Design the metal centre of a warehouse robot's drive wheel. The mechanics change it whole, with its tyre, so it must come off easily.

All distances are from the hub's face, outboard positive:
- Hub: a flange 74 mm across, a spigot of 35.95 mm that stands 3 mm proud, and six M8 threads on a 56 mm circle.
- Tyre: moulded on, 200 mm outside, 170 mm inside, from −7 to +25 mm.
- The chassis begins at +36 mm. The wheel must clear its spigot within that gap and then lift out.
- Load: 1.6 kN on the tyre, 70 N m peak torque.
- Screw heads must not stand out beyond the tyre.
- Yearly need: 240.

The wheel is a disc with a rim, and round everywhere except for its screw holes. At 240 a year it is turned from slices of continuously cast iron bar and drilled in a jig, so no pattern is needed.

A 9 mm web lies flat on the hub's flange, and its 36 mm bore centres on the spigot. Six screws take the torque: 70 N m at 28 mm radius is 2.5 kN, or 420 N each.

The rim runs from −7 to +25 mm, as the tyre does, and thins to 5 mm at its outer edge. It overhangs the web outboard, so the button heads lie inside it. That leaves 11 mm to the chassis. Drawn out by 10, the rim's inner edge is level with the end of the spigot, so 1 mm is left for the wheel to lift out.

The model, in FreeCAD:

```python
"""Wheel centre."""

import math
import FreeCAD as App
import Part
from FreeCAD import Vector

WHEEL_W = 32
WHEEL_X = 325
RIM_D = 170
HUB_X1 = 316
HUB_PILOT = 36
WHEEL_PCD = 56
WHEEL_WEB = 9


def sin(a):
    return math.sin(math.radians(a))


def cos(a):
    return math.cos(math.radians(a))


def ring_of(pcd, count, start=0):
    return [(pcd / 2 * cos(start + 360 * k / count), pcd / 2 * sin(start + 360 * k / count)) for k in range(count)]


def turned(*profile):
    """A round body from its half section, as (diameter, z)."""
    points = [Vector(d / 2, 0, z) for d, z in profile]
    face = Part.Face(Part.makePolygon(points + points[:1]))
    return face.revolve(Vector(0, 0, 0), Vector(0, 0, 1), 360)


def wheel_blank():
    a, b = WHEEL_X - WHEEL_W / 2 - HUB_X1, WHEEL_X + WHEEL_W / 2 - HUB_X1
    return turned((HUB_PILOT + 1, 0), (RIM_D - 22, 0), (RIM_D - 10, a), (RIM_D, a), (RIM_D, b), (RIM_D - 10, b), (RIM_D - 14, WHEEL_WEB + 4), (RIM_D - 22, WHEEL_WEB),
                  (HUB_PILOT, WHEEL_WEB), (HUB_PILOT, 0.5))


wheel = wheel_blank()
holes = [Part.makeCylinder(4.5, WHEEL_WEB + 2, Vector(x, y, -1)) for x, y in ring_of(WHEEL_PCD, 6)]
wheel = wheel.cut(holes)

result = wheel
Part.show(result)
```
